Two outer struts join the wrist collar of a display arm to a ring-shaped frame at its lower end, which hangs from them. In a strut's own axes x points outward from the forearm's axis, y across, and z up from the wrist.

- Collar: radius 25.6 at z −18.5, leaning in by 0.7° upward. Screw pilots at y ±11.7, z −8.6, and a 3 mm locating hole between them.
- Frame: radius 60.5 at z −239.5, leaning in by 3° upward, 20 high. Pilots at y ±9, z −230, and a 3 mm hole between them.
- All holes run along x; screws are 2.2 × 9.5 with heads 4.2 across, and shouldn't stand out.
- Inside, a box reaches a radius of 56.5 below z −184.
- The hand turns just above z 0.
- Load: a push of 10 N at mid-height.
- 40,000 a year, left and right.

Since the holes are symmetrical about y = 0, I make the strut symmetrical too, and one ABS mould serves both sides. Its outer face flares from a radius of 30 mm at the collar to about 64 mm at the frame and so passes outside the box.

A plain 1.8 mm strip would be too limp over the 221 mm between its screws. A hollow bead, 5.4 mm wide and 4 mm high, runs down most of its length; a groove from behind keeps its walls near 1.6 mm. The push gives 10 × 221 / 4 = 553 N mm. On roughly 180 mm⁴, with 4.8 mm to the outermost fibre, that is about 15 MPa.

Feet fill the space to the collar and the frame, and the screws' heads lie in counterbores. The heads are 1.8 mm high, so their seats lie 1.8 mm under the curved face, measured at each head's outer edge. Seats half as deep would let the heads stand out by up to 0.6 mm at the collar and 0.8 mm at the frame. About 1.2 mm is left under the heads. A 2.7 mm peg at each end finds the 3 mm hole before the screws go in. A raised rim and two mock rivets are for looks. All of it comes out in a straight pull.

The part in build123d (millimetres):

```python
"""Strut."""

import math
from bisect import bisect
from itertools import accumulate
from build123d import *

WALL, DRAFT = 2, 1
PLAY, LEAD_IN, PEG_HOLE = 0.2, 0.4, 3  # across a slip fit; chamfers; the holes for locating pegs
PEG = PEG_HOLE - PLAY
SCREWS = {2.2: (1.75, 4.4, 2.4, 4.2, 1.8), 2.9: (2.3, 5.6, 3.1, 5.5, 2.4)}  # thread-forming screws: pilot, boss, clearance hole, head across and high
COLLAR_R = 25.6
COLLAR_H = 18.5
COLLAR_DRAFT = 0.7
STRUT_T = 1.8
STRUT_RIM_W = 2
STRUT_RIM_H = 0.5
STRUT_FORM = [(30, 2), (30, -16), (31.3, -43), (37.6, -80), (46.2, -121), (55.5, -165), (62, -210), (64.5, -246)]  # outer radius, z
STRUT_EDGE = [(17.3, -2.8, 7), (17.1, -22, 60), (14.3, -60, 200), (13.4, -125, 200), (16, -238, 9)]  # half width, z, radius
STRUT_RIVET, RIVET_D, RIVET_H = (8.3, -84), 3.2, 0.8  # a pair of mock rivets: y, z
STRUT_RIB, STRUT_RIB_W, STRUT_RIB_H = (-43, -222), 5.4, 4
STRUT_SCREWS = [(11.7, -8.6), (9, -230)]
STRUT_FOOT = 6.8
SHOULDER_Z = -240
FRAME_R = 60.5
FRAME_Z = SHOULDER_Z + 0.5
FRAME_H = 20
FRAME_LEAN = 3


def tan(degrees):
    return math.tan(math.radians(degrees))


def outline(corners):
    """A flat face through corners (u, v, radius)."""
    with BuildSketch() as face:
        Polygon(*[c[:2] for c in corners], align=None)
        for u, v, radius in corners:
            if radius:
                fillet(face.vertices().sort_by_distance((u, v, 0))[0], radius)
    return face.sketch if face.face().normal_at().Z > 0 else Sketch([-face.face()])


def both_sides(corners):
    return [*corners, *[(-c[0], *c[1:]) for c in reversed(corners)]]


def turned(corners):
    """A body of revolution about z through corners (radius, z, corner radius)."""
    with BuildPart() as body:
        with BuildSketch(Plane.XZ):
            add(outline([(*c, 0)[:3] for c in corners]))
        revolve(axis=Axis.Z)
    return body.part


def spaced(points, steps):
    """A run of points, taken at even steps."""
    run = [0, *accumulate((b - a).length for a, b in zip(points, points[1:]))]
    spots = [(bisect(run, s := run[-1] * k / steps) - 1, s) for k in range(1, steps)]
    return [points[0], *(points[i] + (points[i + 1] - points[i]) * ((s - run[i]) / (run[i + 1] - run[i])) for i, s in spots), points[-1]]


def curve(points):
    return Edge.make_spline(points, parameters=list(range(len(points))))


def arch(fullness, steps):
    """Half of a full ellipse, from (1, 0) over (0, 1) to (-1, 0)."""
    half = [(p.X, p.Y) for p in spaced([Vector(u, v) for u, v in quarter(fullness)], steps)]
    return half + [(-u, v) for u, v in half[-2::-1]]


def quarter(fullness, count=120):
    """A quarter of a full ellipse, from (1, 0) to (0, 1)."""
    turns = [k * math.pi / 2 / count for k in range(count + 1)]
    return [(math.cos(t) ** (2 / fullness) if k < count else 0, math.sin(t) ** (2 / fullness)) for k, t in enumerate(turns)]


def collar_radius(z):
    return COLLAR_R - (z + COLLAR_H) * tan(COLLAR_DRAFT)


def rounds(places, d, start, end, taper=0.0):
    """In a strut's frame, rounds along x at these places (y, z)."""
    with BuildPart() as row:
        with BuildSketch(Plane.YZ.offset(start)):
            with Locations(*places):
                Circle(d / 2)
        extrude(amount=end - start, taper=taper)
    return row.part


def strut_radius(z):
    """The outer radius of the struts at this height."""
    return Edge.make_spline([Vector(r, 0, h) for r, h in STRUT_FORM]).intersect(Plane.XY.offset(z))[0].X


def strut_screws(end):
    """At a strut's upper end (0) or its lower (1): the places of its two screws, and x of their sunk seats."""
    y, z = STRUT_SCREWS[end]
    return [(-y, z), (y, z)], round(math.sqrt(strut_radius(z) ** 2 - (y + SCREWS[2.2][3] / 2) ** 2) - SCREWS[2.2][4], 1)  # a head's height under the face


def strut_body(grow):
    """All that lies within the struts' outer face, so far proud."""
    with BuildPart() as body:
        with BuildSketch(Plane.XZ):
            with BuildLine():
                flank = Spline(*[(r + grow, z) for r, z in STRUT_FORM])
                Polyline(flank @ 1, (0, STRUT_FORM[-1][1]), (0, STRUT_FORM[0][1]), flank @ 0)
            make_face()
        revolve(axis=Axis.Z, revolution_arc=180)
    return Rot(0, 0, -90) * body.part


def strut_plan(inset):
    with BuildPart() as body:
        with BuildSketch(Plane.YZ.offset(15)):
            add(outline(both_sides(STRUT_EDGE)))
            if inset:
                offset(amount=-inset)
        extrude(amount=60)
    return body.part


def strut_rib(inset):
    """The bead along a strut or, with an inset, the groove that cores it out."""
    top, end = STRUT_RIB[0] - inset * 1.3, STRUT_RIB[1] + inset * 1.3
    steps = [(top, 0.35), (top - 1, 0.7), (top - 3.5, 0.95), *[(top + (end - top) * k / 12, 1) for k in range(1, 12)], (end + 3.5, 0.95), (end + 1, 0.7), (end, 0.35)]
    sections = []
    for z, full in steps:
        foot, half, crest = strut_radius(z) - 1 - 2 * inset, (STRUT_RIB_W / 2 - inset) * full, strut_radius(z) + (STRUT_RIB_H - inset) * full
        points = [Vector(foot + (crest - foot) * v, half * u * (1.1 - 0.2 * v), z) for u, v in arch(2.8, 5)]
        sections.append(Wire([curve(points), Edge.make_line(points[-1], points[0])]))
    return Solid.make_loft(sections, ruled=True)


def frame_body(inset=0.0):
    top = FRAME_Z + FRAME_H - inset
    return turned([(0, FRAME_Z - inset), (FRAME_R - inset * (1 - tan(FRAME_LEAN)), FRAME_Z - inset), (FRAME_R - inset - (top - FRAME_Z) * tan(FRAME_LEAN), top, 0 if inset else 2.5), (0, top)])


def strut_counterbores():
    return [rounds(places, SCREWS[2.2][3] + 0.4, seat, seat + 8, -DRAFT) for places, seat in map(strut_screws, (0, 1))]


def strut_rivets():
    y, z = STRUT_RIVET
    r, ball = strut_radius(z), (RIVET_D ** 2 / 4 + RIVET_H ** 2) / (2 * RIVET_H)
    with BuildPart() as pair:
        with Locations(*[Rot(0, 0, way * math.degrees(math.asin(y / r))) * Pos(r + RIVET_H - ball, 0, z) for way in (-1, 1)]):
            Sphere(ball)
    return pair.part


field, ends = strut_plan(STRUT_RIM_W) - strut_body(0), [strut_screws(0), strut_screws(1)]
with BuildPart() as feet:
    add([rounds(places, STRUT_FOOT, seat - 8, seat + 3, -DRAFT) for places, seat in ends])
    add(strut_body(-STRUT_T / 3), mode=Mode.INTERSECT)
    add([turned([(0, 0), (collar_radius(0), 0), (COLLAR_R, -COLLAR_H), (0, -COLLAR_H)]), frame_body()], mode=Mode.SUBTRACT)
    for (_, z), ring in zip(STRUT_SCREWS, (COLLAR_R, FRAME_R - 0.5)):  # a locating peg at each end
        add(rounds([(0, z)], PEG - 0.1, ring - WALL, strut_radius(z) - 1, -0.6))
        add(rounds([(0, z)], PEG - 0.1, ring - WALL, ring - WALL - LEAD_IN, 30))
with BuildPart() as strut:
    add(strut_body(STRUT_RIM_H))
    add(strut_plan(0), mode=Mode.INTERSECT)
    add(field, mode=Mode.SUBTRACT)
    add(strut_rib(0))
    add(strut_rivets())
    add(strut_body(-STRUT_T), mode=Mode.SUBTRACT)
    add(strut_rib(1.6), mode=Mode.SUBTRACT)
    add(feet.part)
    add(strut_counterbores(), mode=Mode.SUBTRACT)
    add([rounds(places, SCREWS[2.2][2], seat, seat - 8) for places, seat in ends], mode=Mode.SUBTRACT)

result = strut.part
```
